One of these covers each end of a nine-tooth stator, so 40,000 are needed a year. It carries the end turns of coils that a needle winds tightly round the teeth, insulates them from the steel, and stops them from sliding inward or outward. The teeth are 4.6 mm wide, from 14.1 to 22.2 mm from the axis, with slot mouths 2.2 mm wide that must stay open for the needle. Each slot is lined with aramid paper 0.25 mm thick, which stands 0.8 mm out of the steel at both ends and must pass into the insulator. Each coil lies from 14.6 to 21.7 mm and builds up from 1.6 mm thick at the inside to 4.1 mm at the outside. The space is a bore of 49.5 mm for the first 2 mm from the steel, then 47.5 mm up to 7 mm; a 26 mm mandrel passes through the middle. The winding may reach 155 °C and is potted in epoxy.

PPS with 40% glass stays stiff at 155 °C under wire tension, and it moulds well in thin walls. A 1 mm plate repeats the stator's slots and covers the steel. The paper liners reach 0.8 mm into its slots, so the wire meets no bare steel edge where plate and teeth join.

On each tooth stands a bridge 1 mm high with rounded top edges, so the wire bends over a curve instead of a corner. Its underside is cored to keep the wall near 1 mm, which avoids sinks.

The inner lip rises 3 mm from the plate and the outer fence 5.2 mm. The coil reaches about 2.6 and 5.1 mm there, so both just contain it. The lip is 6.4 mm wide and stays out of the needle's lane. The fence is 9 mm wide and leaves gaps between the teeth.

Lips and fences taper slightly so that they leave the mould. The whole part stands 6.2 mm high.

The model, in build123d:

```python
"""End insulator."""

import functools
import math
from build123d import *

CORE_DRAFT, ROOM_DRAFT = 0.5, 1.5
TEETH = 9
STATOR_BORE = 26
TOOTH_W, TOOTH_TIP, TOOTH_ROOT = 4.6, 14.1, 22.2  # tip and root from the axis
SLOT_MOUTH, SLOT_CORNER = 2.2, 0.6
INSULATOR_D, INSULATOR_BORE, INSULATOR_T = 48.8, 26.2, 1
BRIDGE_H, FENCE_T, FENCE_W, FENCE_H, LIP_T, LIP_W, LIP_H = 1, 1, 9, 5.2, 0.9, 6.4, 3
TOOTH_PITCH = 360 / TEETH


def slope(degrees):
    return math.tan(math.radians(degrees))


def slot_corners(inset=0.0):
    """A slot's five corners, from under the tip of the tooth on +x, round the yoke, to the next tooth."""
    side, root = TOOTH_W / 2 + inset, TOOTH_ROOT - inset
    half = [Vector(TOOTH_TIP + inset, side), Vector(root, side)]
    return [*half, Vector(root, root * slope(TOOTH_PITCH / 2)), *[across_slot(p) for p in reversed(half)]]


def across_slot(point):
    return Vector(point.X, -point.Y).rotate(Axis.Z, TOOTH_PITCH)


def lane_edge(u):
    """How far from the tooth's middle the needle's lane begins, at u along the tooth."""
    turn = math.radians(TOOTH_PITCH / 2)
    return (u * math.sin(turn) - SLOT_MOUTH / 2) / math.cos(turn)


def mouth_corners():
    """The slot's mouth, from the bore to under the tooth's tip."""
    return [Vector(u, lane_edge(u)) for u in (STATOR_BORE / 2 - 2, TOOTH_TIP)]


def slot_outline():
    mouth = mouth_corners()
    with BuildSketch() as slot:
        Polygon(*mouth, *slot_corners(), *[across_slot(p) for p in reversed(mouth)], align=None)
        fillet([slot.vertices().sort_by_distance(p)[0] for p in slot_corners()], SLOT_CORNER)
    return slot.sketch


def toothed_ring(outside, bore):
    with BuildSketch() as sheet:
        Circle(outside / 2)
        Circle(bore / 2, mode=Mode.SUBTRACT)
        with PolarLocations(0, TEETH):
            add(slot_outline(), mode=Mode.SUBTRACT)
    return sheet.sketch


@functools.cache
def make_end_insulator():
    with BuildPart() as post:  # on each tooth: a rounded bridge between an inner lip and an outer fence
        with BuildSketch(Plane.YZ.offset(TOOTH_TIP - 0.4)) as bridge:
            with Locations((0, INSULATOR_T)):
                Rectangle(TOOTH_W, BRIDGE_H, align=(Align.CENTER, Align.MIN))
            fillet(bridge.vertices().group_by(Axis.Y)[-1], BRIDGE_H - 0.1)
        extrude(amount=TOOTH_ROOT - TOOTH_TIP + 0.8)
        for at, thick, wide, high in ((TOOTH_TIP - LIP_T, LIP_T, LIP_W, LIP_H), (TOOTH_ROOT, FENCE_T, FENCE_W, FENCE_H)):
            with BuildSketch(Plane.XY.offset(INSULATOR_T)):
                with Locations((at, 0)):
                    Rectangle(thick, wide, align=(Align.MIN, Align.CENTER))
            extrude(amount=high, taper=CORE_DRAFT + 0.1)
    with BuildPart() as insulator:
        extrude(toothed_ring(INSULATOR_D, INSULATOR_BORE), amount=INSULATOR_T)
        with PolarLocations(0, TEETH):
            add(post.part)
        with BuildSketch():  # each bridge is cored from below to an even wall
            with PolarLocations((TOOTH_TIP + TOOTH_ROOT) / 2, TEETH):
                SlotOverall(TOOTH_ROOT - TOOTH_TIP - INSULATOR_T, TOOTH_W - 2 * INSULATOR_T)
        extrude(amount=BRIDGE_H, taper=2 * ROOM_DRAFT, mode=Mode.SUBTRACT)
    return insulator.part


result = make_end_insulator()
```
